This part takes a toothed belt's drive into the hollow input shaft of a robot's forearm reducer.

- Reducer: input end Ø54, with six M4 threads on a 45 mm circle in its face. All distances are from this face.
- Belt: 5 mm round-tooth pitch (5M), 9 mm wide, its middle 28 mm out from the face.
- The motor's pulley has 25 teeth and flanges; the ratio is 1.6 to 1.
- A tube of Ø34 passes right through the middle and turns at another speed.
- The part runs in a cast bore of Ø76.
- Motor torque is 1.27 N m rated and about 3.8 at peak; this part turns at about 2,100 rpm.
- The belt is laid on after the part is in place.
- Yearly need: 400.

A ratio of 1.6 on 25 teeth gives 40 teeth, with tips on Ø62.5. At peak the belt pulls 3.8 × 1.6 / 0.0318 = 190 N, which is light, so 6061 aluminium will do. The blank is turned from tube, and the grooves are milled afterwards.

The teeth stand well out from the reducer, so the part is a cup that reaches 33.5 mm out from the face, with its toothed rim, 11 mm wide, at the far end. A 6 mm web lies on the shaft's face and takes the six M4 screws; the Ø53 well leaves room for their heads. A 3 mm skirt fits over the Ø54 end and centres the pulley.

The neck behind the teeth is Ø58, just under the groove bottoms, so the cutter runs out freely. The bore is Ø36, clear of the tube. The motor's pulley already guides the belt, so this one has no flanges and the belt slides on.

The model, in CadQuery:

```python
"""J4 pulley."""

import math
import cadquery as cq

LEAD = 0.5  # lead-in chamfer of seats and pilots
CLEARANCE = {3: 3.4, 4: 4.5, 5: 5.5, 6: 6.6, 8: 9, 10: 11}

ROLL_MOTOR_SHAFT_LENGTH = 30
ROLL_REDUCER_BORE = 36
ROLL_REDUCER_INPUT_D = 54
ROLL_REDUCER_INPUT = 39.5  # input face behind the seat
ROLL_REDUCER_INPUT_PCD = 45
ROLL_REDUCER_INPUT_SCREW = 4
INPUT_SCREWS = 6
BELT_PITCH = 5
BELT_WIDTH = 9
BELT_LAND = 0.572
ROLL_TEETH = 40
PULLEY_WIDTH = 13
J4_SEAT_X = -147
J4_PLATE_X, MOTOR_PLATE = -61, 5
J4_INPUT_X = J4_SEAT_X + ROLL_REDUCER_INPUT
PULLEY_FACE, PULLEY_GROOVE = BELT_WIDTH + 2, (3.4, 2.2)
J4_BELT_X = J4_PLATE_X + MOTOR_PLATE - ROLL_MOTOR_SHAFT_LENGTH + PULLEY_WIDTH / 2
J4_PULLEY_LENGTH, J4_PULLEY_WEB, J4_PULLEY_HUB, J4_PULLEY_WELL = J4_BELT_X + PULLEY_FACE / 2 - J4_INPUT_X, 6, 58, 53


def pitch_radius(teeth):
    return teeth * BELT_PITCH / (2 * math.pi)


def groove_root(teeth):
    return pitch_radius(teeth) - BELT_LAND - PULLEY_GROOVE[1]


J4_PULLEY_D = round(2 * (pitch_radius(ROLL_TEETH) - BELT_LAND), 1)
J4_PULLEY_SECTION = [
    (ROLL_REDUCER_INPUT_D / 2, -3 + LEAD),
    (ROLL_REDUCER_INPUT_D / 2 + LEAD, -3),
    (J4_PULLEY_HUB / 2 - LEAD, -3),
    (J4_PULLEY_HUB / 2, -3 + LEAD),
    (J4_PULLEY_HUB / 2, J4_PULLEY_LENGTH - PULLEY_FACE),
    (J4_PULLEY_D / 2, J4_PULLEY_LENGTH - PULLEY_FACE),
    (J4_PULLEY_D / 2, J4_PULLEY_LENGTH),
    (J4_PULLEY_WELL / 2 + LEAD, J4_PULLEY_LENGTH),
    (J4_PULLEY_WELL / 2, J4_PULLEY_LENGTH - LEAD),
    (J4_PULLEY_WELL / 2, J4_PULLEY_WEB),
    (ROLL_REDUCER_BORE / 2, J4_PULLEY_WEB),
    (ROLL_REDUCER_BORE / 2, 0),
    (ROLL_REDUCER_INPUT_D / 2, 0),
]


def belt_grooves(teeth, z):
    """The round-bottomed grooves of a 5M pulley."""
    width, length = PULLEY_GROOVE[0], 4.2
    return (
        cq.Workplane("XY", origin=(0, 0, z))
        .polarArray(groove_root(teeth) + length / 2, 0, 360, teeth)
        .slot2D(length, width)
        .extrude(PULLEY_FACE)
    )


pulley = (
    cq.Workplane("XZ")
    .polyline(J4_PULLEY_SECTION)
    .close()
    .revolve(360, (0, 0, 0), (0, 1, 0))
    .cut(belt_grooves(ROLL_TEETH, J4_PULLEY_LENGTH - PULLEY_FACE))
)

screw_holes = (
    cq.Workplane("XY")
    .polarArray(ROLL_REDUCER_INPUT_PCD / 2, 0, 360, INPUT_SCREWS)
    .circle(CLEARANCE[ROLL_REDUCER_INPUT_SCREW] / 2)
    .extrude(J4_PULLEY_WEB)
)

result = pulley.cut(screw_holes)
```
